Two gas springs help to raise the chamber's hinged lid, one at each side. We need the piece on the lid that holds a spring's upper end.

Datum: the lid's flat top, midway between two M5 threads that lie 32 mm apart along y. x points outward, z up.

The spring's eye turns on a stud whose axis runs along x at y = 0, z = 23. The stud has an M6 x 1 thread, 10 mm long, and its shoulder seats at x = 6. The eye's middle is at x = 18. The spring pushes with up to 85 N, and its direction swings in the y-z plane as the lid opens.

A sheet-metal cover leaves a cut-out from x = -6.5 outward, 45 mm long in y. The spring's barrel passes at x = 10.5.

300 a year, for left and right sides alike. Normal clean-room air.

The load is small but stands off to one side. Pushing straight up, 85 N bend the post's root with 85 x 18 / 384 = 4 MPa; a slanting push adds twist, but stays under 10 MPa. The screws and the thread therefore set the sizes.

It is an upside-down T of 6061-T6, milled from plate. Outline and stud thread are cut from one side, so the thread stands square to the face that the stud seats on.

- Thickness 12 mm: the M6 thread gets its full 10 mm, and the bracket fits the cover's cut-out with 0.5 mm to spare.
- Foot 44 mm long and 10 mm high, with 5.5 mm holes 32 mm apart.
- Post 16 mm wide, with 3 mm radii at its root. They end just short of the M5 screw heads, so the heads sit flat.

The shape is symmetrical and the thread goes right through, so one part serves both sides of the lid. Bare aluminium is enough in clean-room air.

CAD program (OpenSCAD, mm):

```openscad
// Strut bracket.

$fn = 96;

CLEAR = 5.5;  // M5 clearance hole
LID_T = 21;
BRACKET_T = 12;
BRACKET_L = 44;
BRACKET_FOOT = 10;
BRACKET_POST = 16;
BRACKET_SCREW_Y = 16;
STRUT_HEAD = [68, 44];

rise = STRUT_HEAD[1] - LID_T;
half = BRACKET_T / 2;
foot = BRACKET_FOOT;
toe = BRACKET_L / 2;
post = BRACKET_POST / 2;
eps = 0.01;

module outline() {
    // Rounds the inner corners between foot and post.
    offset(r = -3) offset(delta = 3) {
        translate([-toe, 0]) square([2 * toe, foot]);
        hull() {
            translate([-post, 0]) square([2 * post, foot]);
            for (y = [-1, 1])
                translate([y, rise + 1]) circle(r = post - 1);
        }
    }
}

difference() {
    rotate([90, 0, 90])
        linear_extrude(height = BRACKET_T, center = true)
            outline();

    // M6 x 1 thread for the stud, right through; drawn as a plain bore of 6
    translate([-half - eps, 0, rise])
        rotate([0, 90, 0])
            cylinder(d = 6, h = BRACKET_T + 2 * eps);

    // Screw holes
    for (y = [-BRACKET_SCREW_Y, BRACKET_SCREW_Y])
        translate([0, y, -eps])
            cylinder(d = CLEAR, h = foot + 2 * eps);
}
```
